The stand of an electrolyser's gas separators has two legs that need stiffening on their outer side, where there is little floor space. One brace goes to each leg, so 20 plants a year take 40.

- The leg is an upright square tube, 140 × 140 × 6, welded to a level base plate.
- The base plate ends 270 mm from the leg's outer face. The brace must stand on it.
- The stand weighs 6.7 t with its lye. Take a tenth of that as a sideways push, shared by the two legs: 3.3 kN each, 1,810 mm above the plate, toward or away from the brace.
- Brace, leg and plate are joined for good.
- The hall is warm, up to 45 °C, and lye may drip.

With 270 of plate to stand on, the brace has to be steep. Its middle meets the plate 220 from the leg and the leg 780 up, so it leans 16° from upright. The foot then ends 8 inside the plate's edge.

If the leg is taken as hinged at its foot, the brace must hold 3.3 × 1,810 / 780 = 7.7 kN sideways. Along the brace that is 7.7 / sin 16° = 28 kN. A square tube 80 × 80 × 5 has 1,500 mm², so it sees 19 MPa, in push or pull.

The tube is S235, sawn at both ends and painted. The lower cut lies flat on the plate. The upper one lies flat on the leg and, at so steep a lean, is 295 tall; this gives a long weld that spreads the force over the leg's 6 mm wall. The brace is narrower than the leg, which leaves 30 at each side for the weld.

The part in FreeCAD (millimetres):

```python
"""Short brace, drawn along its own length, not at its lean: the origin is the middle of the lower cut, z runs up the tube, and +x is the side toward the leg."""

import FreeCAD as App
import Part
from FreeCAD import Vector
from math import atan2, degrees, hypot, radians, tan

BRACE = (80, 80, 5)
BRACE_RISE = 780
REAR_BRACE_RUN = 220


def hollow_section(section, length, start=0, end=0):
    """Rectangular tube (w along x, h along y, wall) along z; a mitred end rises by its angle toward +x."""
    w, h, wall = section
    start_rise = w / 2 * tan(radians(start))
    end_rise = w / 2 * tan(radians(end))
    spare = 2 * max(abs(start_rise), abs(end_rise))
    profile = Part.makePolygon([
        Vector(-w / 2, -h / 2, -start_rise),
        Vector(-w / 2, -h / 2, length - end_rise),
        Vector(w / 2, -h / 2, length + end_rise),
        Vector(w / 2, -h / 2, start_rise),
        Vector(-w / 2, -h / 2, -start_rise),
    ])
    outer = Part.Face(profile).extrude(Vector(0, h, 0))
    bore = Part.makeBox(
        w - 2 * wall, h - 2 * wall, length + 2 * spare,
        Vector(-w / 2 + wall, -h / 2 + wall, -spare),
    )
    return outer.cut(bore)


run = REAR_BRACE_RUN

lean = degrees(atan2(run, BRACE_RISE))

result = hollow_section(BRACE, hypot(run, BRACE_RISE), lean, lean - 90)
Part.show(result)
```
